Fifty times a year we need the underside, one side wall and both end walls of an arched, shoulder-worn robot, in sun. In mm from the outer crown, the arch has radius 105 to 37° each way, 55 to 54°, then 55 straight, is 27.5 deep and 105 wide, and stays open 50.1 out on the far side for a separate cheek; the outer skin is another part, 1.4 thick over the cheeks and ending 52.8 along each straight; its six M2.5 threads take our part ±45 across, two 3.5° ahead and 23 deep, two per end 50.5 down and 7.5 deep. The near side covers a switch panel 49.9 out, from 30 behind to 28 ahead, and leaves free a 12.5 switch nut 16.5 behind and 11 down, a lamp 0.5 behind and 9.5 down, and a 6.5 x 12.4 USB-C plug 18 ahead and 13 down, whose board ends 22 down and mustn't drop; each tip takes two 20 mm straps pulling 27 N each, air enters at the rear, and a battery lies behind the front.

Straps, fingers and air all pass through this wall, so it is printed in ASA on its cheek, where the outline, notches and strap ways need no supports. Pads inside slope at 45° for the same reason.

The underside is 1.6 mm and the end walls 2 mm. The cheek is 2.4 mm, pocketed to 1.2 mm within its rim to save mass. Notches 19 and 13 mm wide clear nut and plug, and their different widths can be felt.

Each strap runs through a 22 x 2.5 mm slot round a bar 7 x 3.5 mm. The bar bends across its layers: 27 x 22 / 8 = 74 N·mm on a weakest modulus of 13 mm³ gives about 6 MPa, against 15 MPa that the layers bear. A wall closes each eye off from the inside. Eleven 3 x 12 mm slots let air in at the rear; the front end is shut, to shield the battery.

CAD program (CadQuery, mm):

```python
"""Inner saddle. The blue underside with its notched cheek and its end walls. The front one is shut, since the battery lies behind it.

The tips stand on z = 0, so the outer crown, from which the brief counts, lies at z = 92.6. The front is at +y, and the near side at -x."""

from math import cos, radians, sin
import cadquery as cq

WALL, GAP = 2, 0.2
THIN, LIGHT = 1.6, 1.2  # walls of four beads for the underside, and of three for the pocketed cheek
SADDLE_WIDTH, SADDLE_DEPTH = 105, 27.5
CROWN_RADIUS, SHOULDER_RADIUS, TIP_RADIUS = 105, 55, 2
CROWN_ANGLE, FLAP_ANGLE, FLAP_LENGTH = 37, 54, 55
CHEEK, CHEEK_EDGE, SKIN_EDGE = 2.4, 1, 1.4
CHEEK_INSIDE = SADDLE_WIDTH / 2 - CHEEK
BODY_HALF = CHEEK_INSIDE - GAP
FLOOR_DEPTH = SADDLE_DEPTH - THIN
CHEEK_RIM = 4  # the cheeks are pocketed inside from this depth on
PANEL_SPAN = (-30, 28)
SWITCH_NOTCH, PORT_NOTCH = (-27, -8), (11.5, 24.5)
NOTCH_DEPTH, NOTCH_RADIUS, NOTCH_MOUTH = 21, 4, 3
PORT_SPOT = (18, 13)
LAMP_SPOT = (-0.5, 9.5)
LAMP_SLIT = (1.4, 3.2)
VENT, INLET_PITCH, INLET_COUNT, INLET_DEPTH = (3, 12), 7, 11, 12.5  # in the rear end wall
STRAP_X, STRAP_SLOT, STRAP_BAR = 25, (22, 2.5), (7, 3.5)  # eyes for the wearer's 20 mm webbing: slot, and bar along the flap and deep
CLOSING_X, CLOSING_ANGLE, CLOSING_SEAT, TIP_SCREW_DEPTH = 45, 3.5, 4.5, 7.5
RIB = 1.6
BOARD = 1.6
CHARGER = (28, 18)
USB_C = (8.9, 3.2)
CHARGER_RIB = (11, 6, 3)
CLEARANCE, COUNTERBORE = {1.6: 1.9, 2: 2.4, 2.5: 2.9}, {1.6: 3.4, 2.5: 5.6}
BOSS = 7


def slant(length, angle):
    """(y, z) of a length that leans by this angle from upright."""
    return cq.Vector(length * sin(radians(angle)), length * cos(radians(angle)))


SHOULDER_OFFSET = slant(CROWN_RADIUS - SHOULDER_RADIUS, CROWN_ANGLE)
TIP_CENTRE = SHOULDER_OFFSET + slant(SHOULDER_RADIUS - SADDLE_DEPTH + TIP_RADIUS, FLAP_ANGLE) + slant(FLAP_LENGTH - TIP_RADIUS, FLAP_ANGLE + 90)
ARCH_CENTRE = cq.Vector(0, TIP_RADIUS - TIP_CENTRE.y)
CROWN = ARCH_CENTRE.y + CROWN_RADIUS


def section_point(side, angle, depth, run=0):
    """(y, z) in the saddle's section: round the crown and shoulder by an angle, then a run down the flap."""
    if angle <= CROWN_ANGLE:
        spot = ARCH_CENTRE + slant(CROWN_RADIUS - depth, angle)
    else:
        spot = ARCH_CENTRE + SHOULDER_OFFSET + slant(SHOULDER_RADIUS - depth, angle) + slant(run, angle + 90)
    return side * spot.x, spot.y


def station(angle, run=0):
    """A frame on the saddle's outer face, x across, y rearward, z inward. Angles to the front count plus."""
    return cq.Location((0, *section_point(1 if angle > 0 else -1, abs(angle), 0, run)), (1, 0, 0), 180 - angle)


TIP_SEATS = [station(side * FLAP_ANGLE, FLAP_LENGTH - CLOSING_SEAT) * cq.Location((0, 0, TIP_SCREW_DEPTH), (1, 0, 0), side * 90) for side in (-1, 1)]
CLOSING_SEATS = [station(CLOSING_ANGLE) * cq.Location((0, 0, SADDLE_DEPTH - CLOSING_SEAT)), *TIP_SEATS]
CLOSING_SCREWS = [place * cq.Location((x, 0, 0)) for place in CLOSING_SEATS for x in (-CLOSING_X, CLOSING_X)]
CHARGER_BACK = PORT_SPOT[0] - USB_C[1] / 2 - BOARD
CHARGER_EDGE = -BODY_HALF + WALL + GAP


def arch(x, top, bottom, run=FLAP_LENGTH):
    """The saddle's section between two depths."""
    middle = (CROWN_ANGLE + FLAP_ANGLE) / 2
    section = cq.Workplane("YZ", origin=(x, 0, 0)).moveTo(*section_point(-1, FLAP_ANGLE, bottom, run))
    for side, depth in ((-1, top), (1, bottom)):
        section = (
            section.lineTo(*section_point(side, FLAP_ANGLE, depth, run))
            .lineTo(*section_point(side, FLAP_ANGLE, depth))
            .threePointArc(section_point(side, middle, depth), section_point(side, CROWN_ANGLE, depth))
            .threePointArc((0, CROWN - depth), section_point(-side, CROWN_ANGLE, depth))
            .threePointArc(section_point(-side, middle, depth), section_point(-side, FLAP_ANGLE, depth))
            .lineTo(*section_point(-side, FLAP_ANGLE, depth, run))
        )
    return section.close()


def cheek_slab(x, width):
    """The cheek's outline with its rounded tips, extruded from x on."""
    return arch(x, SKIN_EDGE + GAP, SADDLE_DEPTH).extrude(width).edges("|X and <Z").fillet(TIP_RADIUS)


def ramped(place, top, height, length):
    """A pad whose top lies on the frame's z = 0. Its sides slope at 45 degrees along x, so that it prints without supports."""
    plane = cq.Plane(place * cq.Location((0, length / 2, 0), (1, 0, 0), 90))
    foot = top / 2 + height
    return cq.Workplane(plane).polyline([(-top / 2, 0), (top / 2, 0), (foot, height), (-foot, height)]).close().extrude(length)


def rounded_bar(tip, depth, length, radius):
    """A bar across the strap eye, centred on the frame."""
    plane = cq.Plane(tip * cq.Location((-STRAP_SLOT[0] / 2, 0, 0), (0, 1, 0), 90))
    return cq.Workplane(plane).rect(2 * depth, 2 * length).extrude(STRAP_SLOT[0]).edges("|X").fillet(radius)


cheek = cheek_slab(-SADDLE_WIDTH / 2, CHEEK)
for rear, front in (SWITCH_NOTCH, PORT_NOTCH):
    notch = (
        cq.Workplane("XY")
        .box(4 * CHEEK, front - rear, 2 * NOTCH_DEPTH)
        .edges("|X")
        .fillet(NOTCH_RADIUS)
        .translate((-SADDLE_WIDTH / 2, (rear + front) / 2, CROWN))
    )
    cheek = cheek.cut(notch)
cheek = cheek.edges("|X").filter(lambda e: e.Center().z > CROWN - NOTCH_DEPTH / 2).fillet(NOTCH_MOUTH)

saddle = (
    cheek_slab(-CHEEK_INSIDE, 2 * CHEEK_INSIDE)
    .union(cheek)
    .cut(arch(-CHEEK_INSIDE, -1, FLOOR_DEPTH, FLAP_LENGTH - WALL).extrude(2 * CHEEK_INSIDE))
    .faces("<X")
    .edges()
    .fillet(CHEEK_EDGE)
)

# Pockets inside the cheek, before and behind the switch panel
panel = (
    cq.Workplane("XY")
    .box(2 * CHEEK, PANEL_SPAN[1] - PANEL_SPAN[0], CROWN, centered=False)
    .translate((-CHEEK_INSIDE - CHEEK, PANEL_SPAN[0], 0))
)
pockets = arch(-CHEEK_INSIDE, CHEEK_RIM, FLOOR_DEPTH, FLAP_LENGTH - WALL).extrude(-(CHEEK - LIGHT)).cut(panel)
saddle = saddle.cut(pockets)
lamp_slit = cq.Workplane("XY").box(3 * CHEEK, *LAMP_SLIT).translate((-BODY_HALF, LAMP_SPOT[0], CROWN - LAMP_SPOT[1]))
saddle = saddle.cut(lamp_slit)

# Pads with counterbores for the six closing screws
for place in CLOSING_SCREWS:
    saddle = saddle.union(ramped(place, BOSS + 1, CLOSING_SEAT - THIN + GAP, BOSS + 2))
for place in CLOSING_SCREWS:
    shank = cq.Workplane(cq.Plane(place * cq.Location((0, 0, GAP - 1)))).circle(CLEARANCE[2.5] / 2).extrude(CLOSING_SEAT + 1)
    head = cq.Workplane(cq.Plane(place * cq.Location((0, 0, WALL)))).circle(COUNTERBORE[2.5] / 2).extrude(CLOSING_SEAT)
    saddle = saddle.cut(shank.union(head))

# Air inlets in the rear end wall
inlets = (
    cq.Workplane(cq.Plane(station(-FLAP_ANGLE, FLAP_LENGTH) * cq.Location((0, 0, INLET_DEPTH - VENT[1] / 2))))
    .rarray(INLET_PITCH, 1, INLET_COUNT, 1)
    .rect(VENT[0], 3 * WALL)
    .extrude(VENT[1])
)
saddle = saddle.cut(inlets)

# Strap eyes: from the slot in the underside a way leads round a bar to the end wall, walled off from the inside
eye_length, eye_depth = [bar + STRAP_SLOT[1] for bar in STRAP_BAR]
eyes = [(side, station(side * FLAP_ANGLE, FLAP_LENGTH) * cq.Location((x, 0, SADDLE_DEPTH))) for side in (-1, 1) for x in (-STRAP_X, STRAP_X)]
for side, tip in eyes:
    length, depth = eye_length + RIB, eye_depth + RIB
    place = tip * cq.Location((0, side * (length + WALL) / 2, -depth))
    saddle = saddle.union(ramped(place, STRAP_SLOT[0] + 2 * RIB, depth - THIN, length - WALL))
for side, tip in eyes:
    way = rounded_bar(tip, eye_depth, eye_length, STRAP_SLOT[1] + 1).cut(rounded_bar(tip, STRAP_BAR[1], STRAP_BAR[0], 1))
    saddle = saddle.cut(way)

# A rib keeps the charger in its slot
rib_place = cq.Location(
    (CHARGER_EDGE + CHARGER_RIB[0], CHARGER_BACK + BOARD / 2, CROWN - PORT_SPOT[1] - CHARGER[1] / 2 - GAP), (1, 0, 0), 180
)
saddle = saddle.union(ramped(rib_place, *CHARGER_RIB))

# The pads end flush with the open side
beyond = cq.Workplane("YZ", origin=(CHEEK_INSIDE, 0, 0)).rect(4 * CROWN, 4 * CROWN).extrude(SADDLE_WIDTH)
saddle = saddle.cut(beyond)

result = saddle
```
